This spindle turns a small gear motor's rotation into the pull that bends a robot finger. Measure z along its axis from the underside of its thrust shoulder.

Below the shoulder sits a thrust bearing 3 × 8 × 3.5 mm. Above it come a 0.3 mm shim of 3 × 6 mm, a second such bearing, and a bronze gland with a 3.02 mm bore from z 4.6 to 6.5; all three are slid on from the top. The motor's shaft ends in a tang 1 mm thick and 2 mm wide, from z −3.5 to −1.2. An 8 mm long bronze nut, threaded 2.3 × 0.5, travels between z 6.5 and 30.5.

The pull reaches 337 N and the speed 1,830 rpm, though not together, and the load must stay put with the motor off. Greased, dry, indoors. We need 3,600 a year.

Turning this from bar would cut most of a 5 mm rod away for one thin collar. I head the 5 × 0.8 mm collar onto 304 wire a little over 3 mm thick, grind the thread's length down to its pitch diameter of 1.98 mm and roll the thread, which leaves smooth, work-hardened flanks for the nut.

- The 2.3 × 0.5 thread has a lead angle of 4.6°, so it should lock under load.
- Its root is about 1.69 mm across, or 2.2 mm². 337 N puts 150 MPa on it. Driving the nut against that pull takes about 74 N mm at a friction of 0.12, which adds 78 MPa of shear: about 200 MPa combined. Soft 304 yields at about 205 MPa, so the wire must be drawn to a yield of at least 300 MPa.
- The journals are ground to 2.98 mm. They centre the screw in the bearings and the gland. Being thicker than the thread, they let those parts slide on over it.
- The thread ends at z 29.8, so the nut keeps about 7 mm of its 8 mm engaged at the top of its travel.
- A 1.05 mm slot, 2.3 mm deep, takes the tang. It passes torque but no thrust, and the tang slides out as the motor is unscrewed.

The part in OpenSCAD (millimetres):

```openscad
// Lead screw.

$fn = 96;

eps = 0.01;
RUN = 0.05;  // play of running fits
SCREW_D = 2.3;
SCREW_JOURNAL = 2.98;
SCREW_COLLAR_D = 5;
SCREW_COLLAR_T = 0.8;
SCREW_THREAD = [6.5, 29.8];
SHAFT_L = 3.3;
// a finger motor's shaft ends in a tang that slides into its screw's slot
TANG_W = 1;
TANG_L = 2.3;

r = SCREW_D / 2;
journal = SCREW_JOURNAL / 2;
collar = SCREW_COLLAR_D / 2;
start = SCREW_THREAD[0];
top = SCREW_THREAD[1];

module body() {
    rotate_extrude()
        polygon([
            [0, -SHAFT_L],
            [journal, -SHAFT_L],
            [journal, 0],
            [collar, 0],
            [collar, SCREW_COLLAR_T],
            [journal, SCREW_COLLAR_T],
            [journal, start - 0.8],
            [r, start - 0.5],
            [r, top - 0.3],
            [r - 0.3, top],
            [0, top]
        ]);
}

module slot() {
    translate([-2, -(TANG_W + RUN) / 2, -SHAFT_L - eps])
        cube([4, TANG_W + RUN, TANG_L + eps]);
}

difference() {
    body();
    slot();
}
```
